Please design the cover that closes the top of a pump motor and holds its upper ball bearing. The rotor gap is only 0.3 mm, so the bearing has to sit centrally.

Measure up from the frame's top face. The frame is 118 mm across, with an 88 mm bore and four M4 threads on a 99 mm circle. The bearing, 35 mm outside and 11 mm high, stands from 0 to 11 mm and must be free to slide lengthwise. A wave washer, 28 to 34.5 mm in diameter, presses down on it with 100 N and needs 2 mm of height.

The 15 mm shaft passes out at the top. On it sits a rubber V-ring, 4.5 mm high as fitted, whose lip needs a flat face to run on. The fan begins at 22 mm. A fan cowl, 139.4 mm inside, is held by two opposite M5 screws at 11 mm, and cooling air flows down inside it. IP54, 6,000 a year.

Bearing pocket, cover and cowl supports make one A380 die casting, with the seats turned afterwards. A spigot of 87.96 mm goes 3 mm into the frame's 88 mm bore. Its 0.04 mm of play is small against the 0.3 mm rotor gap.

The 35 mm pocket runs up to 13 mm: 11 mm for the bearing and 2 mm for the wave washer. A chamfer at its mouth leads the bearing in. The roof above is 4 mm thick at the washer and takes its 100 N.

The hub ends at 17 mm in a flat face, on which the V-ring's lip runs. That leaves 5 mm to the fan for the 4.5 mm ring. The shaft hole is 16 mm, 0.5 mm clear all round.

The 3.5 mm plate is no wider than the frame, so air passes outside it. Only two ears, 14 mm wide, reach out to the cowl. They block about 7% of the ring, and are 8 mm thick to hold the M5 threads.

The model, in build123d:

```python
"""End shield."""

from math import cos, radians, sin, tan
from build123d import *

COWL_SCREW_Z = 433
SHIELD_Z = 422
LEAD_IN = 1.2  # depth of the 30 degree chamfers at the mouths of seats
UPPER = (15, 21.4, 35, 11)
FRAME_R = 59
SHIELD_SPIGOT_R = 44
SHIELD_PCD = 99
SHIELD_T = 3.5
WAVE_GAP = 2
COWL_R = 70.5
COWL_T = 0.8
UP = (Align.CENTER, Align.CENTER, Align.MIN)


def polar(r, angle):
    return r * cos(radians(angle)), r * sin(radians(angle))


def circle_of(pcd, count, start=45):
    return [polar(pcd / 2, start + k * 360 / count) for k in range(count)]


SHIELD_HOLES = circle_of(SHIELD_PCD, 4)


def outline(points, plane=Plane.XZ):
    """A face through corners (u, v) or (u, v, radius)."""
    with BuildSketch() as sketch:
        Polygon(*[p[:2] for p in points], align=None)
        for u, v, radius in (p for p in points if len(p) == 3):
            fillet(sketch.vertices().sort_by_distance((u, v, 0))[0], radius)
    return plane * sketch.face()


def rod(d, z0, z1, at=((0, 0),), mode=Mode.ADD):
    with Locations(*[(x, y, z0) for x, y in at]):
        Cylinder(d / 2, z1 - z0, align=UP, mode=mode)


def bore(d, z0, z1, at=((0, 0),)):
    rod(d, z0, z1, at, Mode.SUBTRACT)


def lead_in(d, z, way, depth=LEAD_IN):
    """Chamfers the mouth at z of a bore that runs up (1) or down (-1) from it."""
    revolve(outline([(0, z), (d / 2 + depth * tan(radians(30)), z), (d / 2, z + way * depth), (0, z + way * depth)]), Axis.Z, mode=Mode.SUBTRACT)


SHIELD_ROOF = UPPER[3] + WAVE_GAP
SHIELD_TOP = SHIELD_ROOF + 4
EAR_Y = COWL_R - COWL_T - 0.1


def shield_casting(stock=0):
    pocket, spigot = UPPER[2] / 2 - stock, SHIELD_SPIGOT_R - 0.02 + stock
    with BuildPart() as shield:
        with BuildSketch(Plane.XY.offset(-stock)):  # ears for the cowl screws
            Rectangle(14, 2 * COWL_R + 2)
        extrude(amount=20, taper=2)
        revolve(outline([(FRAME_R - 5, -stock), (EAR_Y + 1.6 * stock, -stock), (EAR_Y + 0.6 * stock, 16), (EAR_Y - 8, 16, 1),
                         (EAR_Y - 8.5, SHIELD_T, 1.5), (FRAME_R - 5, SHIELD_T)]), Axis.Z, mode=Mode.INTERSECT)
        revolve(outline([(8, SHIELD_ROOF + 1), (13, SHIELD_ROOF + 1), (13.2, SHIELD_ROOF - stock), (pocket - stock / 2, SHIELD_ROOF - stock),
                         (pocket + stock / 4, -1), (21.5, -1), (22, 0.5), (SHIELD_SPIGOT_R - 4, 0.5, 1), (SHIELD_SPIGOT_R - 3.5, -3), (spigot - stock / 4, -3),
                         (spigot, -stock), (FRAME_R, -stock), (FRAME_R - 0.2, SHIELD_T), (22, SHIELD_T, 2),
                         (21.5, SHIELD_TOP, 2), (8.2, SHIELD_TOP)]), Axis.Z)
    return shield.part


with BuildPart() as shield:
    add(shield_casting())
    lead_in(UPPER[2], -1, 1)
    bore(4.5, 0, SHIELD_T, SHIELD_HOLES)
    with Locations(*[Pos(0, 0, COWL_SCREW_Z - SHIELD_Z) * Rot(a, 0, 0) for a in (90, -90)]):
        bore(5, FRAME_R, COWL_R)

result = shield.part
```
